Fixed foot of a 350 kg painting robot in a solvent booth. Millimetres from the waist axis at floor level; x forward, z up.
- Anchors: four M20 at (±210, ±210).
- Waist reducer: seat z 165, flange Ø293, pilot Ø224 down to z 140, twelve M12 on Ø268 from 15°. It brings 4000 N m tilting and 1950 N m twisting.
- Stop post, standing on z 180: M12 at (−178, ±34.5), 10 mm dowels at (−176, ±56); blow of 38 kN sideways at z 278.
- Connector box: face x −255, 300 x 160, centred on z 95; M6 at y 0 and ±139, z 26 and 164. Cables pass from it to the waist, with a loop inside.
- Bottom plate 497 x 357 x 4, corner radius 79.5, airtight; 24 M4, 8.5 inside its edge.
- Forks 100 x 50 lift it at y ±225.
- 200 a year.

The foot must be stiff and survive the stop's blow, while its mass does no harm on the floor. Ductile iron suits both, and sand casting with cores forms the cable room.

- The foot is 600 x 600. Tilting toward a corner loads one anchor with 4000 / 0.594 = 6.7 kN.
- A cone with walls of about 20 mm joins foot and reducer seat. The seat's ring is 25 thick, so the M12 threads are 25 long.
- Two fork tunnels, 114 x 72, run through the sides. Flat 14 mm walls part them from the cable room.
- The foot is machined to 35 only at the anchor pads; the rough casting round them stands 2 higher.
- A relief 300 wide and 3 deep underneath leaves it standing on its front and back.
- The bottom plate seats metal to metal in a 7.5 deep recess. A groove, 5 x 2.7, takes a sealing cord.

The model, in build123d:

```python
"""Base."""

import math
from functools import cache
from typing import NamedTuple
from build123d import *

BASE_HALF, FOOT_T, ANCHOR_PITCH, ANCHOR_D = 300, 35, 420, 22
BASE_TOP, RING_R, CONE_R, CONE_TOP_R, CONE_Z = 180, 196, 238, 206, 140
RECESS_D, BASE_BORE = 320, 224
RECESS_Z = 165
TUNNEL_Y, TUNNEL_Z, TUNNEL_WALL = (168, 282), (50, 122), 14
BOX_FACE = -255
BOX_HALF = 150
BOX_Z = (15, 175)
BOX_MID = sum(BOX_Z) / 2
BOX_FLANGE = [(0, -230, BOX_HALF + 1.6), (CONE_Z + 12, -234, BOX_HALF - 1.2), (BOX_Z[1], -238, BOX_HALF - 1.7)]  # z, x of its back, half width
FOOT_DRAFT = 1
DUCT = (170, 76)  # cable way from the box into the base
RELIEF = (300, 3)  # across the underside, between the feet: width and depth
SOLE = (249, 179, 80)
SOLE_RECESS = 7.5
SOLE_GROOVE = (5, 2.7)
SOLE_INSETS = (9, 18)
SOLE_PITCH = 64
WAIST_CASE_R = 134
ZERO_GAUGE = (4, 3)
WAIST_ZERO_Z = (168, 208)
PILOT_STEP = (2, 1.15)
SLOT_PLAY = 1  # a dowel that only clocks a piece, beside a pilot or a first dowel, lies in a slot with this much room toward it and away from it
PITCH = {3: 0.5, 4: 0.7, 5: 0.8, 6: 1, 8: 1.25, 10: 1.5, 12: 1.75, 20: 1.5, 32: 1.5}
TAP_DRILL = {3: 2.5, 4: 3.3, 5: 4.2, 6: 5, 8: 6.8, 10: 8.5, 12: 10.2, 20: 18.5, 32: 30.5}
COUNTERBORE = {3: 6.5, 4: 8, 5: 10, 6: 11, 8: 15, 10: 18, 12: 20}
UP = (Align.CENTER, Align.CENTER, Align.MIN)


def polar(radius, angle):
    return (radius * math.cos(math.radians(angle)), radius * math.sin(math.radians(angle)))


def ring(radius, count, start=0, about=(0, 0)):
    return [(about[0] + x, about[1] + y) for x, y in (polar(radius, start + 360 * k / count) for k in range(count))]


def facing(axis, at, u=0, v=0):
    """The plane that looks along an axis such as "-Y" from that coordinate. u and v shift its origin along the two other axes, in the order x, y, z."""
    k, sign = "XYZ".index(axis[1]), 1 if axis[0] == "+" else -1
    origin, normal = [u, v], [0, 0, 0]
    origin.insert(k, at)
    normal[k] = sign
    return Plane(origin, x_dir=(0, 1, 0) if k == 0 else (1, 0, 0), z_dir=normal)


def outline(corners, plane=Plane.XY):
    """A face from corners (x, y, radius)."""
    arcs = []
    for before, here, after in zip([corners[-1], *corners], corners, [*corners[1:], corners[0]]):
        at, radius = Vector(*here[:2]), here[2]
        a, b = (Vector(*before[:2]) - at).normalized(), (Vector(*after[:2]) - at).normalized()
        half = math.radians(a.get_angle(b)) / 2
        arcs.append((at + a * (radius / math.tan(half)), at + (a + b).normalized() * (radius / math.sin(half) - radius), at + b * (radius / math.tan(half)), radius))
    edges = []
    for (start, middle, end, radius), following in zip(arcs, [*arcs[1:], arcs[0]]):
        if radius:
            edges.append(Edge.make_three_point_arc(start, middle, end))
        edges.append(Edge.make_line(end, following[0]))
    return plane * Face(Wire(edges))


def oblong(x0, x1, y0, y1, radius):
    return [(x0, y0, radius), (x1, y0, radius), (x1, y1, radius), (x0, y1, radius)]


def inset(corners, by, least=4):
    """The corners of a convex outline that runs anticlockwise, moved inward."""
    moved = []
    for before, here, after in zip([corners[-1], *corners], corners, [*corners[1:], corners[0]]):
        at = Vector(*here[:2])
        a, b = (Vector(*before[:2]) - at).normalized(), (Vector(*after[:2]) - at).normalized()
        at += (a + b).normalized() * (by / math.sin(math.radians(a.get_angle(b)) / 2))
        moved.append((at.X, at.Y, max(here[2] - by, least)))
    return moved


def turned(profile, plane=Plane.XY, mode=Mode.ADD):
    """Revolves a profile of (diameter, z) about the plane's normal."""
    section = Face(Wire.make_polygon([plane.from_local_coords((d / 2, 0, z)) for d, z in profile]))
    revolve(section, Axis(plane.origin, plane.z_dir), mode=mode)


def rod(d, z0, z1, plane=Plane.XY, mode=Mode.ADD):
    turned([(0, z0), (d, z0), (d, z1), (0, z1)], plane, mode)


class Holes(NamedTuple):
    """Like holes that go down from a plane. sunk: the counterbore's depth; above: how far over the plane it is cleared."""
    plane: Plane
    points: list
    d: float
    depth: float
    size: int = 0
    thread: float = 0
    sunk: float = 0
    above: float = 0
    ream: bool = False
    through: bool = True
    sink: float = 0
    slot: bool = False

    @property
    def drill_d(self):
        """The stock drill, which leaves a reamer its cut."""
        return self.d if not self.ream else round(self.d - 0.2, 1) if self.d < 13 else round(self.d) - 0.5


def tapped(plane, points, size, depth, through=False):
    return Holes(plane, points, TAP_DRILL[size], depth if through else depth + 3 * PITCH[size], size, thread=depth, through=through)


def reamed(plane, points, d, depth, through=False):
    return Holes(plane, points, d, depth, ream=True, through=through)


def slot_face(holes, point, width):
    with BuildSketch(mode=Mode.PRIVATE) as slot:
        SlotCenterToCenter(2 * SLOT_PLAY, width, rotation=math.degrees(math.atan2(point[1], point[0])))
    return slot.face().moved(holes.plane.location * Pos(*point))


def gauge_hole(plane, point=(0, 0)):
    return reamed(plane, [point], *ZERO_GAUGE)


def ring_step(pilot, z, way):
    """The corners of an O-ring's step at the mouth of a bore that runs that way along z, from the face inward."""
    d, floor = pilot + 2 * PILOT_STEP[0], z + way * PILOT_STEP[1]
    return [(d, z), (d, floor)]


def pilot_bore(pilot, floor):
    """A bore that runs down from z = 0, with an O-ring's step and a lead-in at its mouth."""
    return [(0, floor), (pilot, floor), (pilot, -PILOT_STEP[1] - 0.5), (pilot + 1, -PILOT_STEP[1]), *ring_step(pilot, 0, -1)[::-1], (0, 0)]


def drill(*patterns):
    """Cuts each pattern of holes from the part that is being built."""
    tools = []
    for h in patterns:
        if h.slot:
            tools += [Solid.extrude(slot_face(h, point, h.d), h.plane.z_dir * -h.depth) for point in h.points]
            continue
        wall = [(h.d, 0)]
        if h.thread:
            wall = [(h.size, 0), (h.size, -h.thread)] + [(h.d, -h.thread)] * (not h.through)
        elif h.sink:
            wall = [(h.sink, 0), (h.d, (h.d - h.sink) / 2)]
        elif h.sunk or h.above:
            wall = [(COUNTERBORE[h.size], h.above), (COUNTERBORE[h.size], -h.sunk), (h.d, -h.sunk)]
        wall += [(h.d, -h.depth)] * (not (h.thread and h.through))
        if h.ream and not h.through:
            wall += [(h.drill_d, -h.depth), (h.drill_d, -h.depth - 0.5)]
        tip = 0 if h.through else (0.3 if h.ream else 0.18) * h.drill_d
        profile = [(0, wall[0][1]), *wall, (0, wall[-1][1] - tip)]
        tool = Solid.revolve(Face(Wire.make_polygon([(d / 2, 0, z) for d, z in profile])), 360, Axis.Z)
        tools += [tool.moved(h.plane.location * Pos(*point)) for point in h.points]
    add(tools, mode=Mode.SUBTRACT)


FOOT_OUTLINE = [(BOX_FACE + 2, -156, 0), (-BASE_HALF, -156, 8), (-BASE_HALF, -212, 30), (-212, -BASE_HALF, 30), (212, -BASE_HALF, 30), (BASE_HALF, -212, 30), (BASE_HALF, -138, 20), (260, -98, 20)]
FOOT_OUTLINE += [(x, -y, r) for x, y, r in reversed(FOOT_OUTLINE)]
BOX_SCREWS = [(y, z) for y in (-139, 0, 139) for z in (-69, 69)]
FOOT_PADS = [[(sx * x, sy * y, r) for x, y, r in oblong(184, 330, 178, 330, 26)] for sx in (1, -1) for sy in (1, -1)]
SOLE_OUTLINE = oblong(-SOLE[0], SOLE[0], -SOLE[1], SOLE[1], SOLE[2])
SOLE_SCREWS = [(SOLE_PITCH * (k + 0.5), SOLE[1] - SOLE_INSETS[0]) for k in range(3)] + [(SOLE[0] - SOLE_INSETS[0], SOLE_PITCH * (k + 0.5)) for k in range(2)]
SOLE_SCREWS += ring(SOLE[2] - SOLE_INSETS[0], 1, 45, (SOLE[0] - SOLE[2], SOLE[1] - SOLE[2]))
SOLE_SCREWS = [(sx * x, sy * y) for x, y in SOLE_SCREWS for sx in (1, -1) for sy in (1, -1)]
GROOVE_EDGES = [inset(SOLE_OUTLINE, SOLE_INSETS[1] + side * SOLE_GROOVE[0] / 2) for side in (-1, 1)]
PAD_RISE = 2  # the foot stands this much higher round its machined pads
RING_POINTS = [polar(181, 90 * k + a) for k in range(4) for a in (-35, -11, 11, 35)]
BLOCK_SCREWS, BLOCK_DOWELS = RING_POINTS[9:11], [(-176, -56), (-176, 56)]
BASE_EARTH = (-108, 0)
GUSSET = (142, 12, 84, -196)  # between the connector flange and the foot: y, thickness, top, toe
BASE_HOLES = [
    Holes(facing("+Z", FOOT_T), ring(ANCHOR_PITCH / math.sqrt(2), 4, 45), ANCHOR_D, FOOT_T),
    reamed(facing("+Z", FOOT_T), ring(240 * math.sqrt(2), 4, 45), 12, FOOT_T, through=True),
    tapped(facing("+Z", FOOT_T), [(252, -206), (252, 206)], 12, FOOT_T, through=True),
    tapped(facing("+Z", BASE_TOP), [p for p in RING_POINTS if p not in BLOCK_SCREWS], 8, 14),
    tapped(facing("+Z", BASE_TOP), BLOCK_SCREWS, 12, 23),
    reamed(facing("+Z", BASE_TOP), BLOCK_DOWELS, 10, 15),
    tapped(facing("+Z", RECESS_Z), ring(WAIST_CASE_R, 12, 15), 12, 25, through=True),
    tapped(facing("+Z", TUNNEL_Z[1] + TUNNEL_WALL), [(-26, -240), (26, -240)], 8, TUNNEL_WALL, through=True),
    tapped(facing("-X", BOX_FACE, 0, BOX_MID), BOX_SCREWS, 6, 13),
    tapped(facing("-X", BOX_FACE, 0, BOX_MID), [BASE_EARTH], 6, 12),
    tapped(facing("-Z", SOLE_RECESS), SOLE_SCREWS, 4, 10),
    tapped(facing("+Y", BASE_HALF - 0.5, 0, 25), [(x, 0) for x in (-88, 0, 88)], 6, 12),
    gauge_hole(facing("-Y", -RING_R - 0.7, 0, WAIST_ZERO_Z[0])),
]


def tunnel_section(side, grow, x):
    y0, y1 = sorted((side * (TUNNEL_Y[0] - grow), side * (TUNNEL_Y[1] + grow)))
    return outline(oblong(y0, y1, TUNNEL_Z[0] - grow, TUNNEL_Z[1] + grow, 8 + grow), facing("+X", x))


@cache
def base_skin():
    with BuildPart() as skin:
        extrude(outline(FOOT_OUTLINE), FOOT_T + PAD_RISE, taper=FOOT_DRAFT)
        turned([(0, 20), (2 * CONE_R + 10, 20), (2 * CONE_TOP_R, CONE_Z), (2 * RING_R + 3, CONE_Z + 4), (2 * RING_R, BASE_TOP), (0, BASE_TOP)])
        # two fork tunnels with raked ends
        top, inner, outer = TUNNEL_Z[1] + TUNNEL_WALL, TUNNEL_Y[0] - TUNNEL_WALL, TUNNEL_Y[1] + TUNNEL_WALL
        for side in (1, -1):
            with BuildPart() as tunnel:
                loft([outline([(-a, side * inner, 0), (a, side * inner, 0), (b, side * y, 0), (-b, side * y, 0)], facing("+Z", z)) for z, a, b, y in ((30, 186, 156, outer + 2), (top, 132, 102, outer))], ruled=True)
                fillet([e for e in tunnel.edges() if e.center().Z > 31 and abs(e.center().Y) > inner + 1], 8)
        # the duct and flange for the connector box
        loft([outline(oblong(-245, -120, -w, w, 6), facing("+Z", z)) for z, w in ((30, 104), (CONE_Z + 2, 100))], ruled=True)
        loft([outline([(BOX_FACE, -w, 0), (x, -w, 3), (x, w, 3), (BOX_FACE, w, 0)], facing("+Z", z)) for z, x, w in BOX_FLANGE], ruled=True)
        y, thick, high, toe = GUSSET
        for side in (1, -1):
            loft([outline(oblong(-245, x, side * y - t / 2, side * y + t / 2, 2), facing("+Z", z)) for z, x, t in ((30, toe + 5, thick), (high, -233, thick - 2.5))], ruled=True)
    return skin.part


@cache
def base_room():
    with BuildPart() as room:
        with BuildPart():
            turned([(0, -10), (2 * CONE_R - 20, -10), (2 * CONE_TOP_R - 34, CONE_Z - 10), (2 * CONE_TOP_R - 60, CONE_Z), (0, CONE_Z)])
            extrude(outline(oblong(-300, 300, TUNNEL_WALL - TUNNEL_Y[0], TUNNEL_Y[0] - TUNNEL_WALL, 0), facing("+Z", -10)), BASE_TOP, mode=Mode.INTERSECT)
        rod(BASE_BORE - 8, CONE_Z - 5, BASE_TOP + 10)
        extrude(outline(oblong(-DUCT[0] / 2, DUCT[0] / 2, -DUCT[1] / 2, DUCT[1] / 2, 16), facing("+X", BOX_FACE - 10, 0, BOX_MID - 7)), 130)
    return room.part


with BuildPart() as base:
    add(base_skin())
    add(base_room(), mode=Mode.SUBTRACT)
    for side in (1, -1):
        extrude(tunnel_section(side, 0, -200), 400, dir=(1, 0, 0), mode=Mode.SUBTRACT)
    for pad in FOOT_PADS:
        extrude(outline(pad, facing("+Z", FOOT_T)), 10, dir=(0, 0, 1), mode=Mode.SUBTRACT)
    rod(RECESS_D, RECESS_Z, BASE_TOP, mode=Mode.SUBTRACT)
    turned(pilot_bore(BASE_BORE, CONE_Z - RECESS_Z - 1), facing("+Z", RECESS_Z), Mode.SUBTRACT)
    Box(RELIEF[0], 2 * BASE_HALF + 10, RELIEF[1], align=UP, mode=Mode.SUBTRACT)
    extrude(outline(SOLE_OUTLINE), SOLE_RECESS, mode=Mode.SUBTRACT)
    with BuildSketch(facing("+Z", SOLE_RECESS)):
        add(outline(GROOVE_EDGES[0]))
        add(outline(GROOVE_EDGES[1]), mode=Mode.SUBTRACT)
    extrude(amount=SOLE_GROOVE[1], mode=Mode.SUBTRACT)
    drill(*BASE_HOLES)

result = base.part
```
